Part: the fixed outer gear of a small 6 to 1 planetary stage, between a 750 W motor and a wheel drive. It is greased for life.

- Sun: 18 teeth, module 0.8. Three planets of 36 teeth, 10 mm wide, run on a circle of 21.6 mm radius.
- Aluminium case: bore Ø98 with a flat seat, the datum. The planets run from 1.2 to 11.2 mm above it.
- The motor's front face closes the bore 13 mm above the seat.
- Round the seat, the case has six M4 threads and a 4 mm dowel on an 86 mm circle.
- Peak torque to hold: 24 N m, in both directions.
- 600 a year.

The sun and planets fix the teeth: 18 + 2 × 36 = 90, at module 0.8. The ring is 12 mm wide, which covers the planets fully and leaves 1 mm under the motor's face.

It is turned from 42CrMo4 and its teeth are broached, which cuts all 90 true to each other. The outside is 0.03 mm under the case's bore, so the case centres the ring on the sun.

The tooth roots reach Ø74 and the outside is Ø98, so the 86 mm screw circle runs midway between them. The M4 heads sink 4.4 mm, clear of the motor, and their counterbores stay 2.2 mm from the roots. The dowel could hold the torque alone: 24 / 0.043 = 560 N, or 44 MPa in shear.

The part in CadQuery (millimetres):

```python
"""Planet ring."""

from math import acos, cos, pi, radians, sin, tan
import cadquery as cq

SLIDE = 0.03
REAMED = 0.02
CLEARANCE = {3: 3.4, 4: 4.5, 5: 5.5, 6: 6.6, 8: 9}
COUNTERBORE = {4: 7.5, 5: 9.5, 6: 11, 8: 14}
PLANET_MODULE = 0.8
SUN_TEETH = 18
PLANET_TEETH = 36
PLANET_PLAY = 0.06
RING_TEETH = SUN_TEETH + 2 * PLANET_TEETH
RING_D = 98
RING_W = 12
RING_PCD = 86
RING_SCREWS = 6
RING_SINK = 4.4
SMALL_DOWEL_D = 4
RING_DOWEL = [(RING_PCD / 2, 0)]


def polar(r, angle):
    return r * cos(radians(angle)), r * sin(radians(angle))


def circle_of(pcd, count, start=0):
    """Places, evenly spaced on a pitch circle."""
    return [polar(pcd / 2, start + 360 * k / count) for k in range(count)]


def gear_points(module, teeth, play, addendum=1, dedendum=1.25, steps=2):
    """For each tooth, its two involute flanks (20 degrees) from the root to the tip and back."""
    pitch, angle = module * teeth / 2, radians(20)
    base, tip, root = pitch * cos(angle), pitch + addendum * module, pitch - dedendum * module
    radii = [root + (tip - root) * k / steps for k in range(steps + 1)]
    half = [(pi * module / 2 - play) / (2 * pitch) + tan(angle) - angle - tan(acos(base / r)) + acos(base / r) for r in radii]
    flank = list(zip(radii, half))
    return [[(r * cos(2 * pi * k / teeth + way * h), r * sin(2 * pi * k / teeth + way * h)) for r, h in flank[::-way]] for k in range(teeth) for way in (-1, 1)]


def toothed(module, teeth, play, **depths):
    """Outline of a spur gear, with a tooth on +x."""
    flanks = gear_points(module, teeth, play, **depths)
    outline = cq.Workplane("XY").moveTo(*flanks[0][0]).threePointArc(*flanks[0][1:])
    for start, middle, end in flanks[1:]:
        outline = outline.lineTo(*start).threePointArc(middle, end)
    return outline.close()


RING_SCREW_HOLES = circle_of(RING_PCD, RING_SCREWS, 30)
RING_GAPS = dict(module=PLANET_MODULE, teeth=RING_TEETH, play=-PLANET_PLAY, addendum=1.25, dedendum=1)

ring = (
    cq.Workplane("XY")
    .circle((RING_D - SLIDE) / 2)
    .extrude(RING_W)
    .edges("%CIRCLE")
    .chamfer(0.5)
    .cut(toothed(**RING_GAPS).extrude(RING_W))
)

result = (
    ring.faces(">Z")
    .workplane(origin=(0, 0, RING_W))
    .pushPoints(RING_SCREW_HOLES)
    .cboreHole(CLEARANCE[4], COUNTERBORE[4], RING_SINK)
    .pushPoints(RING_DOWEL)
    .hole(SMALL_DOWEL_D + REAMED)
)
```
